A steel plier handle needs a covering that fills the palm, keeps bare metal from the hand and stops it sliding forward under a 500 N squeeze, in greasy and damp use. Measured from the pivot, with the jaws towards +y and z = 0 at mid-thickness, the handle's neck spans x 3 to 16 at y = −14 and is 12 mm thick; behind it a tang tapers from 10.1 × 9.6 mm at y = −38 to 5.8 × 7.8 mm at its end, y = −141, along an arc of about 185 mm radius centred at (−160, −101). The other lever's heel swings down to about (16, −5.5), its handle mirrors this one across x = 0, and a TPU cushion 1.5 mm thick is to be moulded over the back from y = −36 to −129. Both handles take the same piece, 400,000 a year, inside a tool pocket 75 mm wide and 20 mm deep.

Plasticised PVC suits a covering that must stretch over a forging, and TPU bonds to it. It is injection moulded on a loose core. The bore follows the tang's single arc and narrows towards the end, so the core comes out and the sleeve goes on, warm and with adhesive.

A guard at the front stands about 10 mm proud of the back behind it and stops the hand. The front edge slants back to clear the other lever's heel. On the neck's inner side the wall would be only 0.5 mm, so a window leaves the steel bare there, where it faces the other handle and not the palm.

The back is rounded and 16 mm thick; the inner band is 15 mm. A recess 1.5 mm deep takes the cushion, and ten pads stand 0.4 mm above its surface to key it. Two holes, about 2.5 mm across, are left by the pins that prop the core. The bore stops 1.5 mm beyond the tang, as room for adhesive, with about 4 mm of solid PVC behind it.

The model, in CadQuery:

```python
"""Grip. A sleeve of plasticised PVC, drawn as it sits: pushed on warm, it stretches over the forging's scatter."""

import cadquery as cq
from math import cos, radians, sin, sqrt, tan

head_t = 12
draft = 5
stock = 1.2  # on the forging's machined faces, less the draft
neck_rows = [(-2, 3, 16.5, 8.6, 0.8), (-14, 3, 16, 7.9, 0.8), (-26, 4, 17, 5.8, 1.3)]
bow_centre = (-160, -101)
tang_rows = [(-38, 180.4, 190.5, 4.8, 2.8), (-50, 180.6, 190.3, 4.7, 2.8), (-62, 181, 190.1, 4.6, 2.8), (-74, 181.4, 189.9, 4.5, 2.7),
             (-86, 181.6, 189.5, 4.4, 2.7), (-98, 181.7, 189.2, 4.3, 2.7), (-110, 181.8, 188.9, 4.2, 2.6), (-122, 182, 188.7, 4.1, 2.5),
             (-134, 182.4, 188.6, 4, 2.4), (-146, 183, 188.5, 3.8, 2.2)]
shoulder_y = -3  # as forged
tang_end, tang_end_draft = -141, 20
bore_end = tang_end - 1.5  # room for adhesive and for a long tang
grip_t, band_t, cushion_t = 16, 15, 1.5
grip_draft, mouth_r = 2, 3
guard_rows = [(29, -2, 25.5, -2), (30.5, -7, 26, -5.5), (29.5, -10.5, 25, -7), (26, -13, 22.5, -8.5), (22.5, -15.5, 18.5, -11)]
back_rows = [(20.5, -21, 14.5, -18.5), (21, -29, 14.5, -29.5), (24, -41, 17.5, -43), (28, -54, 21.5, -56), (31.5, -69, 25, -70),
             (33, -86, 26.5, -86), (32.5, -100, 26, -99), (31.5, -113, 25, -113), (30.5, -131, 24.5, -130)]
butt_rows = [(30.5, -140, 24.5, -139), (30.3, -144, 24.5, -141.5), (28.5, -146.3, 24, -143), (25, -147, 23, -143.5), (21.5, -147, 22, -143.5)]
band_rows = [(2.5, -4, 8, -4), (2.5, -13, 8, -13), (2.5, -22, 8, -22), (2.5, -30, 8, -29), (6, -40.5, 10, -39.5), (11.5, -53.5, 15, -52.5),
             (16, -67, 19.5, -66), (18.5, -85, 22, -85), (18, -101, 21.5, -101), (17, -117, 20.5, -117), (16.5, -131, 20, -131),
             (16.5, -140, 20, -139), (16.7, -143.5, 20, -141), (18, -145.7, 20.5, -142.5), (21, -146.5, 21.5, -143), (24, -146.5, 23, -143)]
step_line = [(21.5, -131), (22, -114), (23, -101), (24, -85), (22, -68), (18.5, -56), (13.5, -43), (10, -29), (9.5, -16), (9.5, -2)]
step_run, overlap, lip = 0.5, 2, 1.4  # from the step to the top of the back, to the band's buried side and to the cushion
grip_mouth = [(1, -31.5), (5.5, -27.5), (5.5, -16), (24, -5), (35, -5), (35, 0), (1, 0)]  # the front, and the window over the neck
cushion_front = [(25, -35.5), (21, -36.5), (17, -39.5), (16, -44.5), (17.7, -50)]
cushion_rear = [(23.1, -121), (24.2, -125), (27.5, -128), (35, -129.5)]
pad_count, pad_from, pad_to = 10, -52, -112
pad_length, pad_h, pad_draft = 4.5, 0.4, 10
pad_w = 6
pin_at, pin_d, pin_draft = (26, -116), 2, 3  # the mould's pins that prop its core; the cushion plugs their holes


def slope(angle):
    return tan(radians(angle))


def on_bow(radius, y):
    """The x at which an arc about the tang's centre passes y."""
    return bow_centre[0] + sqrt(radius ** 2 - (y - bow_centre[1]) ** 2)


def handle_blank(end=tang_end):
    """Neck and tang as forged."""
    half = head_t / 2 + stock
    sections = []
    for y, inner, outer, h, r in neck_rows + [(y, on_bow(a, y), on_bow(b, y), h, r) for y, a, b, h, r in tang_rows]:
        lean = h * slope(draft)
        points = [(inner, 0), (inner + lean, -h), (outer - lean, -h), (outer, 0), (outer - lean, h), (inner + lean, h)]
        section = cq.Face.makeFromWires(cq.Wire.makePolygon(points, close=True))
        section = section.fillet2D(r, [v for v in section.Vertices() if abs(v.Y) > h / 2])
        sections.append(section.outerWire().moved(cq.Plane.named("XZ", (0, y, 0)).location))
    handle = cq.Workplane(obj=cq.Solid.makeLoft(sections))
    front, rear = shoulder_y - half * slope(draft), end + half * slope(tang_end_draft)
    length = (
        cq.Workplane("YZ")
        .polyline([(shoulder_y, 0), (front, half), (rear, half), (end, 0), (rear, -half), (front, -half)])
        .close()
        .extrude(handle.val().BoundingBox().xmax + stock)
    )
    return handle.intersect(length)


def sleeve_bore():
    """The ground neck and the tang, a little longer."""
    return handle_blank(bore_end).intersect(cq.Workplane().box(400, 400, head_t))


def beside_step(shift, run=0):
    """Rows along the step between the grip's back and its band."""
    return [(x + shift, y, x + shift + run, y) for x, y in step_line]


def rounded_body(rounded, other, thickness, inset=0):
    """Lofted through level sections: flat on top and bottom, its outline two runs of rows. inset shrinks the first run."""
    rows = [(cq.Vector(*row[:2]), cq.Vector(*row[2:])) for row in rounded + other]
    last, steepest = len(rounded) - 1, 84
    rows[:last] = [(edge + (crown - edge).normalized() * inset, crown) for edge, crown in rows[:last]]
    sections = []
    for angle in map(radians, range(-steepest, steepest + 1, steepest // 4)):
        section = cq.Workplane(origin=(0, 0, (thickness / 2 - inset) * sin(angle) / sin(radians(steepest))))
        for run in (rows[:last + 1], rows[last:]):
            lengths = [0.0]
            for a, b in zip(run, run[1:]):
                lengths.append(lengths[-1] + (b[0] - a[0]).Length)
            section = section.spline([crown + (edge - crown) * cos(angle) for edge, crown in run], parameters=lengths)
        sections.append(section.close().val())
    return cq.Workplane(obj=cq.Solid.makeLoft(sections))


def grip_skin():
    """The outside of grip and cushion: a round back with the finger guard, and a thinner band on the inner side."""
    back = rounded_body(guard_rows + back_rows + butt_rows, beside_step(0, step_run), grip_t)
    band = rounded_body(band_rows, beside_step(overlap), band_t)
    outline = cq.Workplane().polyline(grip_mouth).close()
    corners = outline.vertices(cq.selectors.BoxSelector((5, -17, -1), (25, -4, 1))).vals()
    middle = outline.val().fillet2D(mouth_r, corners)
    top = middle.offset2D(grip_t * slope(grip_draft), "intersection")[0].moved(cq.Location((0, 0, grip_t)))
    mouth = cq.Workplane(obj=cq.Solid.makeLoft([middle, top])).mirror("XY", union=True)
    return back.union(band).cut(mouth)


def grip_pads():
    """A row of pads along the back, which stand through the cushion and key it."""
    back = cq.Edge.makeSpline([cq.Vector(*row[:2]) for row in back_rows])
    padded = back.intersect(cq.Solid.makeBox(100, pad_from - pad_to, 2, cq.Vector(0, pad_to, -1))).Edges()[0]
    pads = cq.Workplane()
    for k in range(pad_count):
        u = k / (pad_count - 1)
        pads = pads.union(
            cq.Workplane(cq.Plane(padded.positionAt(u), padded.tangentAt(u), (0, 0, 1)))
            .center(0, pad_h - cushion_t)
            .rect(pad_length, 2 * cushion_t)
            .extrude(pad_w / 2, taper=pad_draft)
        )
    return pads.mirror("XY", union=True)


def cushion_recess():
    """All that lies over the grip's own back within the cushion's outline, and the holes of the core's two props."""
    inner_side = [(x + lip, y) for x, y in step_line[::-1] if cushion_rear[0][1] < y < cushion_front[-1][1]]
    room = (
        cq.Workplane(origin=(0, 0, -grip_t))
        .spline(cushion_front + inner_side + cushion_rear)
        .lineTo(cushion_rear[-1][0], cushion_front[0][1])
        .close()
        .extrude(2 * grip_t)
    )
    pins = (
        cq.Workplane(origin=(*pin_at, 0))
        .circle(pin_d / 2)
        .workplane(offset=grip_t / 2)
        .circle(pin_d / 2 + grip_t / 2 * slope(pin_draft))
        .loft()
        .mirror("XY", union=True)
    )
    return room.cut(rounded_body(guard_rows + back_rows + butt_rows, beside_step(-overlap), grip_t, cushion_t)).union(pins)


def first_shot():
    """The grip with the tang's room still filled."""
    return grip_skin().cut(cushion_recess()).union(grip_pads())


result = first_shot().cut(sleeve_bore())
```
